- Upper hull of a solar ocean buoy: it keeps out the sea and carries four panels and a removable top plate.
- Heights count from the top of its flange, on the buoy's axis.
- Lower hull: a 700 mm round flange with 24 M6 screws at radius 335 mm, ±8, ±15.5 and ±31° from each side's middle. At each corner, two handle screws lie 102 mm apart, on a line 326 mm from the axis.
- Panels: 226 x 330 mm at 62° to the flange. Each seat's middle is 225 mm from the axis and 154 mm up. M3 studs sit at ±107 and ±157.5 mm; a lead with a 10 mm plug leaves 125.5 mm up the slope from the middle.
- Top plate: 284 mm square, on a level seat at 308 mm, with M4 screws on lines 125 mm from the axis, at ±21, ±63 and ±105. They go into inserts in a 10 mm thick ring, glued under the seat.
- A 194 x 190 mm deck passes the opening.
- Vent: a 19 mm adhesive membrane covers a 6 mm hole from inside, in the middle of one corner, 180 mm up.
- Full sun, spray, IP67; 60 a year, without injection moulds.

A shell this large, at 60 a year and without injection moulds, is best vacuum-formed over a single-sided mould. ASA stands up to sun and salt.

The 6 mm sheet thins to about 3.7 mm. The panels' 62° slope already gives 28° of draft, so the shell leaves its mould freely. Between the four flats the corners are crowned, and blends of 6 mm at the flange and 8 mm at the top avoid sharp folds where the sheet would thin.

Flange and holes are trimmed afterwards. The hatch is 224 mm square, which passes the deck with at least 15 mm to spare on each side and leaves a seat round it for the top plate's seal.

The stud holes are 4.5 mm for M3. Over 315 mm and 30 K the plastic grows about 0.9 mm, half of it each way, and the holes allow 0.75. Each 15 mm lead hole takes a grommet that passes the plug.

The model, in FreeCAD:

```python
"""Cover."""

import math
import FreeCAD as App
import Part
from FreeCAD import Vector

RIM_R = 350
COVER_T = 3.7  # 6 mm sheet as drawn down
FLANGE_BLEND = 6
COVER_H = 308
COVER_SLOPE = 62
COVER_FOOT = 307  # axis to a flat face, at the flange
FLAT_HALF = 114  # half the width of a flat face
EDGE_R_FOOT, EDGE_R_TOP, EDGE_TURN = 20, 29, 40  # blends from a flat face into the crowned corner
COVER_TOP_BLEND = 8
RIM_SCREW_R = 335
RIM_SCREW_ANGLES = (8, 15.5, 31)  # to each side of a panel's middle
CLEAR = {2.5: 2.9, 3: 3.4, 4: 4.5, 5: 5.5, 6: 6.6, 8: 8.4, 10: 10.2, 12: 12.2, 16: 16.25, 20: 20.5}
PANEL_AT = 174.5  # flange to the panel's middle, up the slope
STUD_X = 107
STUD_Y = 157.5
STUD_HOLE = 4.5
LEAD_AT = 300
LEAD_HOLE = 15
HANDLE_R = 326
HANDLE_HOLES = 102
VENT_TURN = 45
VENT_Z = 180
VENT_HOLE = 6
TOP_SCREW_LINE = 125
TOP_SCREW_PITCH = 42
TOP_SCREWS_A_SIDE = 6
HATCH_HALF, HATCH_CORNER = 112, 20
QUARTERS = (0, 90, 180, 270)


def pos(x, y, z=0):
    return App.Placement(Vector(x, y, z), App.Rotation())


def turned(angle):
    return App.Placement(Vector(0, 0, 0), App.Rotation(Vector(0, 0, 1), angle))


def polar(radius, angle, z=0.0):
    return turned(angle).multVec(Vector(radius, 0, z))


def facing(point, way):
    """A place whose z axis points the given way."""
    return App.Placement(point, App.Rotation(Vector(0, 0, 1), way))


def corners(x, y):
    return [(sx * x, sy * y) for sx, sy in ((1, 1), (-1, 1), (-1, -1), (1, -1))]


def cover_corner(z, inset=0):
    """Axis to the crown of a corner of the cover, z above the flange."""
    turn, side = math.radians(EDGE_TURN), inset / math.sin(math.radians(COVER_SLOPE))
    edge = EDGE_R_FOOT + (EDGE_R_TOP - EDGE_R_FOOT) * z / COVER_H - side
    x, y = COVER_FOOT - z * COVER_RUN - side - edge * (1 - math.cos(turn)), FLAT_HALF + edge * math.sin(turn)
    return (x + y + (x - y) * math.tan(math.pi / 8 - turn / 2)) / math.sqrt(2)


COVER_RUN = 1 / math.tan(math.radians(COVER_SLOPE))
FACE_ROTATION = App.Rotation(Vector(0, 1, 0), Vector(-COVER_RUN, 0, 1), Vector(1, 0, COVER_RUN), "ZXY")
FACES = [turned(turn) * App.Placement(Vector(COVER_FOOT, 0, 0), FACE_ROTATION) for turn in QUARTERS]
VENT = facing(polar(cover_corner(VENT_Z), VENT_TURN, VENT_Z), polar(1, VENT_TURN, (cover_corner(0) - cover_corner(COVER_H)) / COVER_H))
RIM_HOLES = [polar(RIM_SCREW_R, turn + side * angle) for turn in QUARTERS for angle in RIM_SCREW_ANGLES for side in (1, -1)]
HANDLE_SCREWS = [turned(turn + 45).multVec(Vector(HANDLE_R, side * HANDLE_HOLES / 2, 0)) for turn in QUARTERS for side in (1, -1)]
FLANGE_HOLES = RIM_HOLES + HANDLE_SCREWS
STUDS = [face * pos(x, PANEL_AT + y) for face in FACES for x, y in corners(STUD_X, STUD_Y)]
TOP_HOLES = [turned(turn).multVec(Vector(TOP_SCREW_LINE, (k - (TOP_SCREWS_A_SIDE - 1) / 2) * TOP_SCREW_PITCH, 0)) for turn in QUARTERS for k in range(TOP_SCREWS_A_SIDE)]


def bored(place, diameter, depth, above=1):
    """A plain hole below a place."""
    hole = Part.makeCylinder(diameter / 2, depth + above, Vector(0, 0, -depth))
    return hole.transformed(place.toMatrix())


def cover_outline(z, inset):
    """Four flats, joined by blends and crowned corners."""
    turn, side = math.radians(EDGE_TURN), inset / math.sin(math.radians(COVER_SLOPE))
    half, edge = COVER_FOOT - z * COVER_RUN - side, EDGE_R_FOOT + (EDGE_R_TOP - EDGE_R_FOOT) * z / COVER_H - side
    x, y = half - edge * (1 - math.cos(turn)), FLAT_HALF + edge * math.sin(turn)
    # middles of the blend and of the crown
    u, v = half - edge * (1 - math.cos(turn / 2)), FLAT_HALF + edge * math.sin(turn / 2)
    crown = cover_corner(z, inset) / math.sqrt(2)
    points = ((half, -FLAT_HALF), (half, FLAT_HALF), (u, v), (x, y), (crown, crown), (y, x), (v, u), (FLAT_HALF, half))
    edges = []
    for quarter in QUARTERS:
        a, b, bc, c, cd, d, de, e = [turned(quarter).multVec(Vector(px, py, z)) for px, py in points]
        edges.append(Part.LineSegment(a, b).toShape())
        edges.append(Part.Arc(b, bc, c).toShape())
        edges.append(Part.Arc(c, cd, d).toShape())
        edges.append(Part.Arc(d, de, e).toShape())
    return Part.Wire(edges)


def cover_body(inset, reach=RIM_R, depth=10):
    """The cover's outside, moved in by inset, filled down to depth under the flange."""
    body = Part.makeLoft([cover_outline(z - inset, inset) for z in (0, COVER_H)], True, True)
    top_edges = [e for e in body.Edges if abs(e.CenterOfMass.z - (COVER_H - inset)) < 0.001]
    body = body.makeFillet(COVER_TOP_BLEND - inset, top_edges)
    body = body.fuse(Part.makeCylinder(reach, depth - inset, Vector(0, 0, -depth)))
    # the rim is a closed circle with a single vertex
    foot_edges = [e for e in body.Edges if abs(e.CenterOfMass.z + inset) < 0.001 and len(e.Vertexes) == 2]
    return body.makeFillet(FLANGE_BLEND + inset, foot_edges)


cover = cover_body(0).cut(cover_body(COVER_T, RIM_R + 5, 20))

cover = cover.cut([Part.makeCylinder(CLEAR[6] / 2, 4 * COVER_T, point - Vector(0, 0, 2 * COVER_T)) for point in FLANGE_HOLES])

hatch = Part.makeBox(2 * HATCH_HALF, 2 * HATCH_HALF, 4 * COVER_T, Vector(-HATCH_HALF, -HATCH_HALF, COVER_H - 2 * COVER_T))
hatch = hatch.makeFillet(HATCH_CORNER, [e for e in hatch.Edges if abs(e.CenterOfMass.z - COVER_H) < 0.001])
top_holes = [Part.makeCylinder(CLEAR[4] / 2, 4 * COVER_T, point + Vector(0, 0, COVER_H - 2 * COVER_T)) for point in TOP_HOLES]
cover = cover.cut([hatch] + top_holes)

cover = cover.cut([bored(face * pos(0, LEAD_AT), LEAD_HOLE, 2 * COVER_T) for face in FACES])
cover = cover.cut([bored(stud, STUD_HOLE, COVER_T + 1) for stud in STUDS])
cover = cover.cut(bored(VENT, VENT_HOLE, 2 * COVER_T))

result = cover
Part.show(result)
```
